This bed carries a dividing head and its sliding tailstock on a toolroom bench. Take the deck, the spindle's axis in plan and the head's front face as datums. The head's sole covers 122 mm either side of the axis and 250 mm behind its face; its point stands 97 mm in front. The tailstock's foot is 166 mm long, with its point 32 mm ahead of it. Both locate by 14 mm tenons on the axis and clamp with M12 T-bolts. Work is up to 400 mm long, 125 mm in radius and 35 kg, on an axis 150 mm above the deck. End thrust is 500 N. An indicator stand with 14 mm T-slot bolts must fit beside it. M16 levelling feet enter 30 mm. The set, under 170 kg, is lifted by hoist. Expect oil and iron dust. We need 200 a year.

The parts on the axis take 250 + 97 + 400 + 32 + 166 = 945 mm, so the bed is 1,060 mm long and leaves the tailstock room to slide. It is 362 mm wide; the head overhangs one edge by 14 mm. One T-slot lies under the axis. The second is 172 mm away, 47 mm outside the largest work.

At 200 a year a pattern pays, and sand-cast iron gives ribs at little cost. The rooms underneath are open and tapered 2 degrees, so the pattern draws out there. The outer walls are drawn plumb and would tear the mould: before the pattern is made they need 2 degrees too, which adds 2.8 mm a side at the underside. The deck is 16 mm thick but the slots are 23.5 mm deep, so a rib hangs under each and leaves 12.5 mm of iron below the slot's floor. The slots run out at both ends, where T-bolts slide in.

Three tapped pads stand on cross ribs, since three feet cannot rock. Two 28 mm cross holes take lifting bars. Deck and slots are machined after stress relief.

The part in build123d (millimetres):

```python
"""Bed. z = 0 is its underside, and the deck lies at z = 80; x = 0 is the spindle's axis and y = 0 the head's front face."""

from build123d import *

CUT = Mode.SUBTRACT
ON = (Align.CENTER, Align.CENTER, Align.MIN)
PITCH = {3: 0.5, 4: 0.7, 5: 0.8, 6: 1, 8: 1.25, 10: 1.5, 12: 1.75, 16: 2}
BREAK = 0.4  # on cut edges that a hand meets
BED_LEFT, BED_RIGHT, BED_NEAR, BED_FAR, BED_H = -254, 108, -785, 275, 80
NOTCH_X, NOTCH_Y, NOTCH_R = -108, -655, 30
SLOTS = (0, -172)
SLOT_W, SLOT_NECK, SLOT_ROOM, SLOT_DEPTH = 14, 14, 24, 23.5  # T-slot 14
BED_WALL, BED_RIBS, SLOT_RIB = 16, (-560, -350, -140, 70), (44, 20)
FEET = ((-228, 70), (82, 70), (-35, -560))
LIFT_Y = (-455, -35)
LIFT_D = 28
CORE_R = 4


def half_section(*corners):
    """The half section of a turned piece: (diameter, z) or (diameter, z, chamfer) at each corner."""
    at = [Vector(c[0] / 2, 0, c[1]) for c in corners]
    points = []
    for k, c in enumerate(corners):
        sides = (at[k - 1], at[(k + 1) % len(at)])
        points += [at[k] + (s - at[k]).normalized() * c[2] for s in sides] if len(c) > 2 else [at[k]]
    return Face(Wire.make_polygon(points))


class Turned(BasePartObject):
    """A half section revolved about z."""

    def __init__(self, *corners, mode=Mode.ADD):
        super().__init__(Solid.revolve(half_section(*corners), 360, Axis.Z), mode=mode)


class Tapped(Turned):
    """A blind thread below z = 0, with its core hole two and a half pitches deeper."""

    def __init__(self, d, depth, pitch=None):
        pitch = pitch or PITCH[d]
        core, floor = d - pitch, -depth - 2.5 * pitch
        super().__init__((0, 0), (d, 0), (d, -depth), (core, -depth), (core, floor), (0, floor), mode=CUT)


def facing(at, way, x_dir=None):
    """A place whose z points that way."""
    return Location(Plane(origin=at, x_dir=x_dir, z_dir=way))


BED_OUTLINE = [(BED_RIGHT, BED_NEAR), (BED_RIGHT, BED_FAR), (BED_LEFT, BED_FAR), (BED_LEFT, NOTCH_Y), (NOTCH_X, NOTCH_Y), (NOTCH_X, BED_NEAR)]


def t_slot(x):
    side = [(SLOT_W / 2, BED_H + 10), (SLOT_W / 2, BED_H - SLOT_NECK), (SLOT_ROOM / 2, BED_H - SLOT_NECK), (SLOT_ROOM / 2, BED_H - SLOT_DEPTH)]
    return [(x + u, z) for u, z in side] + [(x - u, z) for u, z in side[::-1]]


def bed_cells():
    """The drafted rooms between the ribs under the bed, each bridged by the rib that holds a T-slot."""
    cells, half, deep = [], BED_WALL / 2, BED_H - BED_WALL
    for x0, x1, y0, slot in ((NOTCH_X + BED_WALL, BED_RIGHT - BED_WALL, BED_NEAR, SLOTS[0]), (BED_LEFT + BED_WALL, NOTCH_X, NOTCH_Y, SLOTS[1])):
        ribs = (y0 + half, *BED_RIBS, BED_FAR - half)
        for a, b in zip(ribs, ribs[1:]):
            with BuildPart() as cell:
                with BuildSketch(Plane.XY.offset(-10)), Locations(((x0 + x1) / 2, (a + b) / 2)):
                    RectangleRounded(x1 - x0 + 2, b - a - BED_WALL + 4, 12)
                extrude(amount=deep + 10, taper=2)
                with BuildSketch(Plane.XZ), Locations((slot, deep)):
                    Trapezoid(SLOT_RIB[0] + 8, SLOT_RIB[1], 78, rotation=180, align=(Align.CENTER, Align.MIN))
                extrude(amount=-BED_NEAR, both=True, mode=CUT)
                fillet(cell.edges().filter_by_position(Axis.Z, deep - SLOT_RIB[1] - 1, deep + 1), CORE_R)
            cells.append(cell.part)
    return cells


def foot_pads(stock=0):
    with BuildPart() as p, Locations(*[(x, y, -stock) for x, y in FEET]):
        Cone(22, 25, BED_H - BED_WALL + 2 + stock, align=ON)
    return p.part


with BuildPart() as p:
    with BuildSketch() as plan:
        Polygon(*BED_OUTLINE, align=None)
        fillet(plan.vertices().sort_by_distance((NOTCH_X, NOTCH_Y))[0], NOTCH_R)
    extrude(amount=BED_H)
    add(bed_cells(), mode=CUT)
    add(foot_pads())
    for x in SLOTS:
        with BuildSketch(Plane.XZ):
            Polygon(*t_slot(x), align=None)
        extrude(amount=-BED_NEAR, both=True, mode=CUT)
    levels = p.faces().group_by(Axis.Z)
    ends = [f for y in (BED_NEAR, NOTCH_Y, BED_FAR) for f in p.faces().filter_by_position(Axis.Y, y - 0.1, y + 0.1)]
    rims = ShapeList(e for f in levels[0] + levels[-1] + ends for e in f.outer_wire().edges())
    chamfer(rims - rims.sort_by_distance((NOTCH_X - NOTCH_R, NOTCH_Y, BED_H / 2))[:1], BREAK)
    with Locations(*[facing((x, y, 0), (0, 0, -1)) for x, y in FEET]):
        Tapped(16, 36)
    with Locations(*[facing((0, y, LIFT_D), (1, 0, 0)) for y in LIFT_Y]):  # holes for lifting bars
        Hole(LIFT_D / 2)
    chamfer(p.edges(Select.LAST).filter_by(GeomType.LINE, reverse=True), BREAK)

result = p.part
```
